Please design the piece between the elbow motor of a robot and its gear casing. Measure from the motor's mounting face, positive toward the casing.

The motor has a 130 mm square flange, a 110 mm spigot 5 mm high, and four M8 clearance holes on a 145 mm circle, on the diagonals. The casing's face lies at 20 mm. It has an 80 mm bore on the motor's axis and four M8 threads in line with the motor's holes.

A gear on the motor shaft passes through into the casing. Its ground hub is 42 mm across, begins at 7 mm and turns at up to 4,000 rpm. The casing is full of grease, none of which may reach the motor. The gear may stand at most 0.14 mm too near its wheels. The motor weighs 11 kg and peaks at 32 N m. Yearly need: 1,200.

Two jobs meet here: centring the motor and keeping the grease in. Both want turned diameters about one axis, so this is a small iron casting, turned on both sides and drilled in a jig.

The motor side has a 110 mm recess, 6 mm deep, which leaves 1 mm beyond the motor's spigot. Behind it is a 60 mm seat for a 42 × 60 × 12.5 oil seal, with a 20° lead so that the seal's rim is not cut as it goes in. The seat ends on a shoulder with a 48 mm hole, 3 mm clear of the hub all round.

On the casing side a spigot 5 mm long enters the 80 mm bore with 0.04 mm of play, well within the 0.14 mm that the gears allow. Grease can creep through that play, so the plate is put on the casing's face with liquid gasket.

The plate is 20 mm thick and follows the motor's square, with 1.5° of draft. Four 9 mm holes let long screws clamp motor and plate together.

CAD program (FreeCAD, mm):

```python
"""Elbow motor plate."""

import math
import FreeCAD as App
import Part
from FreeCAD import Vector

DRAFT = 1.5
LEAD_IN = 0.5
SEAL_LEAD = (1, 2.75)  # 20 degrees, wherever an O-ring or an oil seal goes over an edge: a side, and its length
SLIP = 0.04  # comes off a spigot or shaft that slides into its seat
CLEARANCE = {3: 3.4, 4: 4.5, 5: 5.5, 6: 6.6, 8: 9, 10: 11, 12: 13.5, 16: 17.5, 20: 22}


def polar(radius, angle, centre=(0, 0)):
    return (centre[0] + radius * math.cos(math.radians(angle)), centre[1] + radius * math.sin(math.radians(angle)))


def circle_of(diameter, count, start=0, centre=(0, 0)):
    return [polar(diameter / 2, start + 360 * k / count, centre) for k in range(count)]


square = 130
pilot = (110, 5)  # diameter, height
circle = 145
screw = 8
ELBOW_PLATE = (20, 80, (42, 60, 12.5))


def motor_plate_holes(sizes):
    """The motor's pilot with the oil seal's seat behind it, and the holes for the motor's screws."""
    thickness, _, (shaft, seal, width) = sizes
    recess = pilot[1] + 1
    wide, long = SEAL_LEAD
    holes = [
        Part.makeCone(pilot[0] / 2 + LEAD_IN, pilot[0] / 2, LEAD_IN),
        Part.makeCylinder(pilot[0] / 2, recess),
        Part.makeCone(seal / 2 + wide, seal / 2, long, Vector(0, 0, recess)),
        Part.makeCylinder(seal / 2, recess + width + 2),
        Part.makeCylinder((shaft + 6) / 2, thickness + 5),
    ]
    for x, y in circle_of(circle, 4, 45):
        holes.append(Part.makeCylinder(CLEARANCE[screw] / 2, thickness, Vector(x, y, 0)))
    return holes


def flange_outline(half, radius, z):
    """A square wire with rounded corners at height z."""
    c = half - radius
    edges = []
    for k, (x, y) in enumerate([(c, c), (-c, c), (-c, -c), (c, -c)]):
        start, middle, end = [
            Vector(*polar(radius, 90 * k + angle, (x, y)), z) for angle in (0, 45, 90)
        ]
        if edges:
            edges.append(Part.LineSegment(last, start).toShape())
        else:
            first = start
        edges.append(Part.Arc(start, middle, end).toShape())
        last = end
    edges.append(Part.LineSegment(last, first).toShape())
    return Part.Wire(edges)


sizes = ELBOW_PLATE

thickness, spigot, _ = sizes
half = square / 2
radius = half / 5
inset = thickness * math.tan(math.radians(DRAFT))
plate = Part.makeLoft(
    [flange_outline(half, radius, 0), flange_outline(half - inset, radius - inset, thickness)], True, True
)

spigot_radius = (spigot - SLIP) / 2
top = thickness + 5
plate = plate.multiFuse([
    Part.makeCylinder(spigot_radius, top - LEAD_IN - 1, Vector(0, 0, 1)),
    Part.makeCone(spigot_radius, spigot_radius - LEAD_IN, LEAD_IN, Vector(0, 0, top - LEAD_IN)),
]).removeSplitter()

for hole in motor_plate_holes(sizes):
    plate = plate.cut(hole)

result = plate.removeSplitter()
Part.show(result)
```
